Design the outer shell of an IEC 60320 C19 connector on a 10 mm round PVC cable. People pull it out by hand, with up to 60 N, and the cable may be pulled equally hard or bent any way.

From the front face (y = 0; z toward earth) the standard asks for a nose 28 x 20 mm, 21 mm long. Blade openings are at (±6.5, -4), 6.4 x 2.5 mm, and (0, 4), 7.2 x 2.5 mm.

Already in place inside:
- a rigid housing, 24.4 mm wide, z = -8.8 to 8.4, y = 1.2 to 29.5, with a slot in its underside for the shell to fill, up to z = -1.5, where it is 2.4 mm wide from y = 3.5 to 15.5, and with 1° of draft;
- on it a signal carrier, 18.6 mm wide from y = 2.2, whose top at z = 10 stays bare on the nose, with 1 mm side flanges up to z = 9.2;
- a soft inner moulding to y = 56, at most 24 mm wide, z = -7.8 to 11.1, and from y = 38.5 on at most 18.5 mm wide, z = -7 to 7.6;
- the jacket, on the axis.

Provide a place for the ratings. Keep within 40 x 30 x 90 mm. 100,000 a year, for dry rooms.

The shell must bond to the jacket, flex at the tail and feel secure in the hand, so it is TPE, overmoulded on the wired end. It parts at mid-height, with 1° of draft.

The nose is a skin over the housing, 1.2 mm thick in front and below. Behind it a grip of 33.5 x 25 mm ends at a waist of 23.5 x 18.5 mm. A collar of 28.5 x 22.5 mm follows, which gives the fingers an edge 2 mm or more high to pull on.

From y = 56 to 78 the shell holds the jacket itself. At 60 N that bond sees 0.09 MPa (60 / (π x 10 x 22)), even without the inner moulding's help.

The tail has three gaps, 2.2 mm long, cut down to 1 mm over the jacket. Bridges 3 mm wide cross them in turn at top and bottom and at the sides, so it bends every way. The rating panel is sunk by 0.5 mm, which leaves 0.9 mm over the inner moulding, the thinnest skin on the grip.

The part in FreeCAD (millimetres):

```python
"""C19 body."""

import math

import FreeCAD as App
import Part
from FreeCAD import Vector

DRAFT = 1
NOSE_W, NOSE_H, NOSE_L = 28, 20, 21
NOSE_R_EARTH, NOSE_R = 4.5, 3.5
POLE_PITCH, EARTH_OFFSET = 13, 8
POLE_X, POLE_Z = POLE_PITCH / 2, EARTH_OFFSET / 2
POLES = [(POLE_X, -POLE_Z), (-POLE_X, -POLE_Z), (0, POLE_Z)]  # line, neutral and earth of the C19
SLOTS_W, SLOT_H = (6.4, 6.4, 7.2), 2.5
C19_GRIP_W, C19_GRIP_H, C19_GRIP_END, C19_GRIP_R = 33.5, 25, 39, 4.5
WAIST_W, WAIST_H, WAIST_R = 23.5, 18.5, 4
COLLAR_W, COLLAR_H, COLLAR_Y, COLLAR_END, COLLAR_R = 28.5, 22.5, 46, 50.5, 4.5
C19_LABEL_W, C19_LABEL_L, C19_LABEL_Y, LABEL_DEPTH = 22, 13, 30.5, 0.5
C19_RELIEF, C19_L = [(21, 18), (18, 15)], 78  # width and height at the root and at the end
C20_L = 80
RINGS, RING_L, GROOVE_W, GROOVE_ROOT_D, BRIDGE_W, RELIEF_R = 3, 3.8, 2.2, 12, 3, 6
EDGE_R = 0.8
CABLE_D = 10
JACKET_Y = 46
CRIMP_L = 4
WINGS_Y = 23.4
SKIN = 1.2
FRONT_WALL = 1.2
PLAY = 0.1
HOUSING_W, HOUSING_TOP, HOUSING_BOTTOM, HOUSING_R = 24.4, 8.4, -8.8, 2
CAVITY_Y = SKIN + FRONT_WALL
KEEL_W, KEEL_L, KEEL_Y, KEEL_Z = 2.4, 12, 9.5, -1.5
COVER_Y = WINGS_Y + CRIMP_L + PLAY
COVER_T = 2
HOUSING_END = COVER_Y + COVER_T
ROW_W = 18.6
CARRIER_Y = 2.2
FLANGE_W = 20.6
FLANGE_H = 0.8
INNER_W, INNER_TOP, INNER_BOTTOM, INNER_R, INNER_LAND = 24, 11.1, -7.8, 2.5, 3
INNER_ROWS = [(35, 21, 9.8, -7.5), (38.5, 18.5, 7.6, -7), (46, 18, 7, -7), (56, 14, 6.5, -6.5)]


def slope(degrees):
    return math.tan(math.radians(degrees))


def corner_arc(before, corner, after, r):
    """The start, middle and end of the arc that rounds a corner."""
    u = (before - corner).normalize()
    v = (after - corner).normalize()
    half = u.getAngle(v) / 2
    middle = corner + (u + v).normalize() * (r / math.sin(half) - r)
    return corner + u * (r / math.tan(half)), middle, corner + v * (r / math.tan(half))


def section(y, w, top, bottom, r, r_bottom=None):
    """A rounded outline across an end, whose sides have draft from the parting at z = 0."""
    side = [Vector(w / 2 - abs(z) * slope(DRAFT), y, z) for z in (bottom, 0, top)]
    points = side + [Vector(-p.x, y, p.z) for p in side[::-1]]
    edges = []
    last = points[-1]
    arcs = []
    for i, p in enumerate(points):
        if p.z == 0:
            arcs.append((p, p, p))
        else:
            radius = r if p.z > 0 else r_bottom or r
            arcs.append(corner_arc(points[i - 1], p, points[(i + 1) % len(points)], radius))
    last = arcs[-1][2]
    for p, (start, middle, end) in zip(points, arcs):
        edges.append(Part.LineSegment(last, start).toShape())
        if p.z != 0:
            edges.append(Part.Arc(start, middle, end).toShape())
        last = end
    return Part.Wire(edges)


def slot(length, width, centre, along, aside):
    """A slot's outline with round ends; along and aside are unit vectors."""
    a, b, tip = along * ((length - width) / 2), aside * (width / 2), along * (length / 2)
    curves = [
        Part.LineSegment(centre - a - b, centre + a - b),
        Part.Arc(centre + a - b, centre + tip, centre + a + b),
        Part.LineSegment(centre + a + b, centre - a + b),
        Part.Arc(centre - a + b, centre - tip, centre - a - b),
    ]
    return Part.Wire([c.toShape() for c in curves])


def block(w, h, y0, y1, r, edge=0.0):
    """A length of a moulding, with draft from the parting at z = 0 and rounded corners."""
    x, y, z = w / 2, (y1 - y0) / 2, h / 2
    inset = z * slope(DRAFT)
    half = Part.makeWedge(-x, 0, -y, inset - y, inset - x, x, z, y, y - inset, x - inset)
    half.rotate(Vector(0, 0, 0), Vector(1, 0, 0), 90)
    half.translate(Vector(0, (y0 + y1) / 2, 0))
    corners = [e for e in half.Edges if e.BoundBox.ZMin > z - 0.01 and e.BoundBox.XLength < 0.01]
    half = half.makeFillet(r, corners)
    if edge:
        rims = [e for e in half.Edges if e.BoundBox.YLength < 0.5 and e.CenterOfMass.z > 0.1]
        half = half.makeFillet(edge, rims)
    return half.fuse(half.mirror(Vector(0, 0, 0), Vector(0, 0, 1)))


def bend_relief(sizes, y0, y1):
    """Rings that shrink along a sleeve, bridged in turn at the top and at the sides so that it bends every way."""
    pitch = RING_L + GROOVE_W
    relief = rod(GROOVE_ROOT_D, y0, y1 - 1)
    for k in range(RINGS + 1):
        end = y1 - k * pitch
        w, h = (tip + (root - tip) * k / RINGS for root, tip in zip(*sizes))
        relief = relief.fuse(block(w, h, end - RING_L if k < RINGS else y0, end, RELIEF_R, EDGE_R))
        if k < RINGS:
            along, aside = Vector(1, 0, 0), Vector(0, 0, 1)
            if k % 2 == 0:
                along, aside = aside, along
            start = Vector(0, end - RING_L - GROOVE_W / 2 - GROOVE_W, 0)
            outline = slot((w if k % 2 else h) - 2 * EDGE_R - 0.2, BRIDGE_W, start, along, aside)
            bridge = Part.Face(outline).extrude(Vector(0, 2 * GROOVE_W, 0))
            relief = relief.fuse(bridge)
    return relief.removeSplitter()


def rod(d, y0, y1):
    return Part.makeCylinder(d / 2, y1 - y0, Vector(0, y0, 0), Vector(0, 1, 0))


def jacket_end(length=C20_L + 20):
    """The straight length of jacket that lies in one end, or in its mould."""
    return rod(CABLE_D, JACKET_Y, length)


def housing_outside():
    outline = section(SKIN, HOUSING_W, HOUSING_TOP, HOUSING_BOTTOM, HOUSING_R)
    housing = Part.Face(outline).extrude(Vector(0, HOUSING_END - SKIN, 0))
    # cores out the wall between line and neutral, and keys the nose's skin
    growth = 2 * abs(HOUSING_BOTTOM) * slope(DRAFT)
    along, aside = Vector(0, 1, 0), Vector(1, 0, 0)
    top = slot(KEEL_L, KEEL_W, Vector(0, KEEL_Y, KEEL_Z), along, aside)
    bottom = slot(
        KEEL_L + growth, KEEL_W + growth, Vector(0, KEEL_Y, KEEL_Z + HOUSING_BOTTOM), along, aside
    )
    keel = Part.makeLoft([top, bottom], True, True)
    return housing.cut(keel)


def blade_slots():
    """The three openings through the nose and the housing."""
    return Part.makeCompound(
        [
            Part.makeBox(w, CAVITY_Y, SLOT_H, Vector(x - w / 2, 0, z - SLOT_H / 2))
            for (x, z), w in zip(POLES, SLOTS_W)
        ]
    )


def carrier_outside():
    row, flanges = [
        Part.makeBox(w, HOUSING_END - CARRIER_Y, h, Vector(-w / 2, CARRIER_Y, HOUSING_TOP))
        for w, h in ((ROW_W, NOSE_H / 2 - HOUSING_TOP), (FLANGE_W, FLANGE_H))  # the flanges key it under the nose's skin
    ]
    return row.fuse(flanges).removeSplitter()


def inner_outside(front):
    """An inner moulding from y = front. It covers the joints, and bonds to the first 10 mm of the jacket."""
    rows = [(y, INNER_W, INNER_TOP, INNER_BOTTOM) for y in (front, front + INNER_LAND)] + INNER_ROWS
    return Part.makeLoft([section(*row, INNER_R) for row in rows], True, True)


def c19_insert():
    """What the body is moulded over."""
    return [housing_outside(), carrier_outside(), inner_outside(HOUSING_END), jacket_end()]


def c19_outside():
    outline = section(0, NOSE_W, NOSE_H / 2, -NOSE_H / 2, NOSE_R_EARTH, NOSE_R)
    nose = Part.Face(outline).extrude(Vector(0, NOSE_L + 1, 0))
    nose = nose.makeFillet(EDGE_R, [e for e in nose.Edges if e.BoundBox.YMax < 0.1])
    # panel for the ratings
    label = Part.makeBox(
        C19_LABEL_W,
        C19_LABEL_L,
        LABEL_DEPTH,
        Vector(-C19_LABEL_W / 2, C19_LABEL_Y - C19_LABEL_L / 2, C19_GRIP_H / 2 - LABEL_DEPTH),
    )
    label = label.makeFillet(1, [e for e in label.Edges if e.BoundBox.ZLength > 0.1])
    return (
        nose.fuse(block(C19_GRIP_W, C19_GRIP_H, NOSE_L, C19_GRIP_END, C19_GRIP_R, EDGE_R))
        .fuse(block(WAIST_W, WAIST_H, C19_GRIP_END - 2, COLLAR_Y + 2, WAIST_R))
        .fuse(block(COLLAR_W, COLLAR_H, COLLAR_Y, COLLAR_END, COLLAR_R, EDGE_R))
        .fuse(bend_relief(C19_RELIEF, COLLAR_END - 2, C19_L))
        .cut(label)
        .removeSplitter()
    )


def make_c19_body():
    body = c19_outside()
    for tool in [*c19_insert(), blade_slots()]:
        body = body.cut(tool)
    return body.removeSplitter()


result = make_c19_body()
Part.show(result)
```
